We need the piece that joins a push handle to the stand of a 230 kg wheeled microscope. The handle is a loop of steel tube, 25 x 2, whose two ends face each other on one line, 120 mm apart; your piece fills that gap and is welded to both. Take the middle of that line as datum.

Below it lies a flat aluminium tongue, 60 mm wide and 14 mm thick, its top face 8 mm under the line. Two M8 x 25 screws come up through it, 36 mm apart along the line. A round collar stands beside the piece, 17 mm from the line at its nearest.

Staff lean on the far side of the loop, 435 mm from the line, with up to 250 N. The handle is wiped with disinfectant. Make 450 a year.

The piece has to weld to steel tube and take threads, so I turn it from S235 bar. At 30 mm diameter it stands 2.5 mm proud of the tube all round, which leaves a ledge for the weld, and clears the collar by 2 mm. Its length is the 120 mm gap.

A flat milled 8 mm off the axis sits on the tongue. It is 64 mm long, so the 60 mm tongue fits with 2 mm to spare at each end, and 25 mm wide. That width matters: 250 N at 435 mm is 109 N m, and the boss tips over the flat's edge, 12.7 mm from the screws. Each screw then takes 109 / 0.0127 / 2 = 4.3 kN, which an M8 bears.

The threaded holes go 16 mm deep and stay blind, with 7 mm of steel beyond them. The screws engage 11 mm. Coating follows welding, so that the joint is covered too.

The model, in OpenSCAD:

```openscad
// Handle boss. The origin is the middle of the line between the tube's ends; z runs along that line, and x points down to the tongue.

$fn = 96;

PITCH = 1.25;

HANDLE_BOSS_D = 30;
HANDLE_BOSS_L = 120;

// Each place is under the head, z outward; grip is what they clamp.
HANDLE_SCREW_D = 8;
HANDLE_SCREW_LENGTH = 25;
HANDLE_SCREW_GRIP = 14;
HANDLE_SCREW_PLACES = [[22, 0, -18], [22, 0, 18]];

module block(x0, x1, y0, y1, z0, z1) {
    translate([x0, y0, z0])
        cube([x1 - x0, y1 - y0, z1 - z0]);
}

module bore(d, start, end) {
    translate([0, 0, start])
        cylinder(d = d, h = end - start);
}

// A turned shaft, centred on the origin. Outside corners are chamfered by edge.
module shaft(d, length, edge) {
    rotate_extrude()
        polygon([
            [0, -length / 2],
            [d / 2 - edge, -length / 2],
            [d / 2, -length / 2 + edge],
            [d / 2, length / 2 - edge],
            [d / 2 - edge, length / 2],
            [0, length / 2]
        ]);
}

module tapped() {
    for (place = HANDLE_SCREW_PLACES)
        translate(place)
            rotate([0, 90, 0])
                bore(HANDLE_SCREW_D, -HANDLE_SCREW_LENGTH - 4 * PITCH, 0.5 - HANDLE_SCREW_GRIP);
}

difference() {
    shaft(HANDLE_BOSS_D, HANDLE_BOSS_L, edge = 1);
    block(8, 20, -15, 15, -32, 32);
    tapped();
}
```
